Where the robot's cable bundle starts to flex, it must be held so firmly that the movement never reaches the wires behind. There are three such places on the turret's iron deck, two above it and one below, reached through an opening in the deck. One design should serve them all, 900 a year.

Taking the deck's upper surface as zero, the bundle crosses 46 mm above it, or 43 mm below it, parallel to the deck. Bundles are 10 to 19 mm thick, in a soft sleeve that must not be cut or crushed. They are held by ordinary cable ties up to 6 mm wide, and must not swivel or creep lengthwise. The deck is flat and thick enough for M4 threads 8 mm deep, reached from one side only. Allow for a fitter pulling on the bundle with 100 N.

Two ties some way apart stop a bundle from swivelling; a single tie would act as a pivot. So the bracket ends in a cross tongue, 44 mm long, with places for two ties 28 mm apart. Each tie lies in a pair of notches, 6 mm wide and 2 deep, and cannot creep along.

Below the tongue the leg narrows from 44 to 10 mm. That opens a gap on both sides for threading the ties.

It is laser-cut from 3 mm S355 and bent once, with an inside radius of 3 mm. A 100 N pull at 46 mm, square to the middle of the tongue, stresses the plate to about 90 MPa at the screw holes. A sideways pull where the bundle leaves the tongue, 22 mm from the middle, also twists the 10 mm neck: 90 MPa of shear and 40 MPa of bending make about 160 MPa there, less than half of the steel's yield strength of 355 MPa. Two M4 screws, 17.6 mm apart, hold the 19.5 mm deep foot and keep it from turning. Rounded corners, tumbling and zinc plating protect the sleeve and the steel.

The part in build123d (millimetres):

```python
"""Deck bracket, standing: z = 0 is the deck's upper surface, and the bundle's middle lies at z = 46.
The hanging one is turned over, with the other face of its foot on that surface, so its bundle lies 46 - 3 = 43 below."""

from build123d import *

CLEAR = {3: 3.4, 4: 4.5, 5: 5.5, 6: 6.6, 8: 9, 10: 11, 12: 13.5}
BRACKET_T, BRACKET_FOOT, BRACKET_HOLES, BRACKET_REACH, BRACKET_NECK, TONGUE_W, TONGUE_L = 3, 19.5, 17.6, 14.25, 10, 8, 44
DECK_BRACKET_H = 52
TUBE_BRACKET_W = 28.5
TIE_NOTCH, TIE_BARB, TONGUE_TIES, TUBE_TIES = 6, 2, (-14, 14), (154, 164)  # each tie lies in a pair of notches, so wide and deep


def outline(*points):
    """A face through corners (u, v) or (u, v, radius)."""
    if sum(a[0] * b[1] - a[1] * b[0] for a, b in zip(points, points[1:] + points[:1])) < 0:
        points = points[::-1]
    face = Face(Wire.make_polygon([p[:2] for p in points]))
    for u, v, radius in (p for p in points if len(p) == 3):
        face = face.fillet_2d(radius, [face.vertices().sort_by_distance((u, v, 0))[0]])
    return face


def spot(side, level, at=(0, 0)):
    """The point at that level along an axis; at gives the other two coordinates, in the order x, y, z."""
    return Vector(*at[:"XYZ".index(side[-1])], level, *at["XYZ".index(side[-1]):])


def across(axis, level):
    return {"X": Plane.YZ.offset(level), "Y": Plane.XZ.offset(-level), "Z": Plane.XY.offset(level)}[axis]


def prism(axis, start, end, face):
    return Solid.extrude(across(axis, start) * face, spot(axis, end - start))


def bracket_feet(*places):
    return [p * Pos(s * BRACKET_HOLES / 2, BRACKET_REACH, BRACKET_T) for p in places for s in (-1, 1)]


def tie_notch(middle, edge, inward):
    """The corners of a notch in an edge, as (along, across, radius)."""
    a, b, floor = middle - TIE_NOTCH / 2, middle + TIE_NOTCH / 2, edge + inward * TIE_BARB
    return [(a, edge, 0.5), (a, floor, 0.5), (b, floor, 0.5), (b, edge, 0.5)]


def bracket_leg(height, tongue):
    """Half the upright leg of a cable bracket, from its foot up: it tapers to a neck, with or without a cross tongue, and is notched for two ties."""
    w, neck, wide = (tongue or TUBE_BRACKET_W) / 2, BRACKET_NECK / 2, TONGUE_W + 2 * TIE_BARB
    if tongue:
        low, tie = height - wide, TONGUE_TIES[1]
        head = [(neck, low, 1), *tie_notch(tie, low, 1), (tongue / 2, low, 2), (tongue / 2, height, 2), *tie_notch(tie, height, -1)[::-1]]
    else:
        head = [(wide / 2, TUBE_TIES[0] - 12, 3), *[(x, z, r) for tie in TUBE_TIES for z, x, r in tie_notch(tie, wide / 2, -1)], (wide / 2, height, 2)]
    return [(w, 16, 3), *head]


height = DECK_BRACKET_H
tongue = TONGUE_L

t, w, foot, half = BRACKET_T, tongue or TUBE_BRACKET_W, BRACKET_FOOT, bracket_leg(height, tongue)
with BuildPart() as part:
    add(prism("X", -TONGUE_L, TONGUE_L, outline((0, height), (0, 0, 2 * t), (foot, 0), (foot, t), (t, t, t), (t, height))))
    add(prism("Y", 0, foot, outline((w / 2, 0), *half, *[(-x, z, r) for x, z, r in half[::-1]], (-w / 2, 0))), mode=Mode.INTERSECT)
    fillet(part.edges().filter_by(Axis.Z).group_by(Axis.Y)[-1], 3)
    with Locations(*bracket_feet(Location())):
        Hole(CLEAR[4] / 2, t)

result = part.part
```
